- Holds one end of a small tension spring that draws a pawl in, inside a prosthetic hand. The same part serves both ends.
- Each end has a reamed hole of 1.98 mm. Distances are taken from the face that the post leaves:
  - pawl: 2.5 mm thick, spring line 3.0 mm out; nothing may stand out on its far side;
  - fixed guide: hole deeper than 2.5 mm, spring line 3.2 mm out.
- Spring: 2.7 mm outside, 0.3 mm wire, hooked over the post. It must not slip off as the pawl swings about 5° each way.
- Pull: about 1 N.
- Dry, no service.
- 60 a year.

One newton at 3.2 mm is nothing for a 2 mm pin, so grip and length decide the shape. It is a headed pin turned from 42CrMo4 bar and blackened, with a 2.00 mm shank that is 0.02 mm tight in the 1.98 mm holes. No thread or glue is needed.

The shank is 6 mm long under the head. In the pawl 2.5 mm of it fills the hole and ends flush, which leaves 3.5 mm standing out. In the guide it goes in 2.3 mm and stands out 3.7 mm. Either way the spring line lies 0.5 mm under the head, so one length suits both places.

The coil reaches 1.35 mm from that line, so close to the shank it strikes the head. An ordinary full loop, 2.1 mm long inside, leaves it only 0.1 mm from the shank, and the head overhangs by 0.6 mm. The spring's designer is therefore asked for hooks 3 mm long inside, which keep the coil 0.4 mm clear of the head. The two posts stand 10.6 mm apart between centres, so 6.6 mm is left for the coil itself.

The head is 3.2 mm across and 0.7 mm high. It overhangs the shank by 0.6 mm, twice the wire's thickness, and keeps the hook on. A 0.3 mm chamfer leads the shank into its hole.

CAD program (OpenSCAD, mm):

```openscad
// Spring post.

$fn = 96;

PRESS = 0.02;
LINK_PIN = 2;
POST_LENGTH = 6;

// The head's underside lies at z = 0, and the shank points down; its end is 0.02 to 0.03 tight in its hole.
// head: overhang and height.
module headed_pin(d, length, head = [0.8, 0.7]) {
    r = (d - PRESS + min(d / 100, 0.03)) / 2;
    rotate_extrude()
        polygon([
            [0, -length],
            [r - 0.3, -length],
            [r, 0.3 - length],
            [r, 0],
            [r + head[0], 0],
            [r + head[0], head[1]],
            [0, head[1]]
        ]);
}

headed_pin(LINK_PIN, POST_LENGTH, head = [0.6, 0.7]);
```
